Turned by a handle, this part pushes out one of two followers to lock a tool holder. Datum: the floor of a 32 mm well, 47 deep, in the post's body.

It turns on a fixed tube of 23.96 mm, whose 28 mm head has its underside at 61.5 and its top at 65.3; finish level with that top. The followers lie 90 degrees apart, 18.5 up, with flat 16 mm heads. They must move from 13.5 to 15.5 mm from the axis. Before this part goes in from above, springs hold them at 13.3.

The handle has an M8 end, 10.5 long, and an 11.1 mm shoulder, 23.5 out and 56.8 up, rising 14 degrees. Above the body, stay within 55 mm diameter. The handle gives 13 N m; a follower pushes back with 3.6 kN, and greased friction of about 0.10 must keep it locked. Chips fall on it. We make 3,000 posts a year.

The 2 mm stroke calls for 1 mm offset. An eccentric of 29 mm then runs from 13.5 to 15.5 out, and with friction acting at 14.5 and 12 mm it holds itself above 1 / 26.5 = 0.04. The price is a wall of only 1.5 mm at the low side.

It is turned from 42CrMo4 at 30 HRC, with the eccentric cut off centre and open to the end. It stays at that hardness all over: the line contact of about 780 N/mm2 is below the 1.67 x 650 = 1,090 at which such bar begins to yield, and the cap can be tapped. Induction hardening would go right through the thin wall and warp the bore. A cone starting at 26 mm diameter slips inside the followers and pushes them aside.

The stem is 31.6 across, clear of the well, and 47.3 long, so it stands on the floor and the cap clears the body by 0.3. The cap is 52.5 across and 18 high. Its 28.4 mm recess, 4 deep, takes the tube's head with 0.2 end play. The handle gets a 12.7 mm spot face and a thread through to the bore, which also lets grease in. The cap's outside is satin chromed.

The part in FreeCAD (millimetres):

```python
"""Cam sleeve. Origin on its axis under the cap, 47.3 above the well's floor; z up, handle along +x."""

import FreeCAD as App
import Part
from FreeCAD import Vector

body_h = 57
edge = 0.5                # broken edges
well_d, floor_h = 32, 10
cap_d, cap_top_d, cap_h, cap_rim, cap_r = 52.5, 44.5, 18, 3.5, 2.5
cap_gap = 0.3             # over the body
sleeve_d, sleeve_bore = 31.6, 24        # clear of the well
sleeve_len = body_h - floor_h + cap_gap
cam_d, cam_len, throw = 29, 28, 1       # eccentric, open to the sleeve's end, high side under the handle
nose_d, nose_len = 26, 5                # cone that pushes the followers aside as the sleeve goes in
recess_d, recess_depth, recess_r = 28.4, 4, 0.8
handle_rise = 14
seat_x, seat_z, seat_d = 23.5, 9.5, 12.7    # spot face for the handle; grease goes in through its hole
handle_thread = 8
neck_r = 0.8
sink = 0.2                              # countersink beyond the thread, which clears the neck under the handle's shoulder
seat = App.Placement(Vector(seat_x, 0, seat_z), App.Rotation(Vector(0, 1, 0), 90 - handle_rise))


def turned(*points):
    """A turned piece, from the (radius, z) points of its section."""
    corners = [Vector(r, 0, z) for r, z in points]
    section = Part.Face(Part.makePolygon(corners + corners[:1]))
    return section.revolve(Vector(0, 0, 0), Vector(0, 0, 1), 360)


def tapped_through(d, depth):
    """A thread from z = 0 down, countersunk so that a shoulder seats on its mouth."""
    return turned((0, 0), (d / 2 + sink, 0), (d / 2, -sink), (d / 2, -depth), (0, -depth))


def circles(shape, radius, z):
    """The circular edges around the Z axis with this radius and height."""
    return [e for e in shape.Edges
            if isinstance(e.Curve, Part.Circle)
            and abs(e.Curve.Radius - radius) < 1e-4
            and e.Curve.Center.distanceToPoint(Vector(0, 0, z)) < 1e-4]


thread_hole = tapped_through(handle_thread, seat_x - sleeve_bore / 4)

sleeve = turned((0, -sleeve_len), (nose_d / 2, -sleeve_len), (sleeve_d / 2, nose_len - sleeve_len), (sleeve_d / 2, 0),
                (cap_d / 2 - edge, 0), (cap_d / 2, edge), (cap_d / 2, cap_rim), (cap_top_d / 2, cap_h), (0, cap_h))
sleeve = sleeve.makeFillet(cap_r, circles(sleeve, cap_top_d / 2, cap_h))
sleeve = sleeve.makeFillet(neck_r, circles(sleeve, sleeve_d / 2, 0))

# eccentric
around_cam = Part.makeCylinder(well_d / 2, cam_len, Vector(0, 0, -sleeve_len))
around_cam = around_cam.cut(Part.makeCylinder(cam_d / 2, cam_len, Vector(throw, 0, -sleeve_len)))
sleeve = sleeve.cut(around_cam)

recess_z = cap_h - recess_depth
sleeve = sleeve.cut(Part.makeCylinder(sleeve_bore / 2, sleeve_len + cap_h, Vector(0, 0, -sleeve_len)))
sleeve = sleeve.cut(Part.makeCylinder(recess_d / 2, recess_depth, Vector(0, 0, recess_z)))
sleeve = sleeve.makeFillet(recess_r, circles(sleeve, recess_d / 2, recess_z))
sleeve = sleeve.cut(Part.makeCone(sleeve_bore / 2, sleeve_bore / 2 + edge, edge, Vector(0, 0, recess_z - edge)))

sleeve = sleeve.cut(Part.makeCylinder(seat_d / 2, cap_h).transformed(seat.toMatrix()))
sleeve = sleeve.cut(thread_hole.transformed(seat.toMatrix()))

result = sleeve
Part.show(result)
```
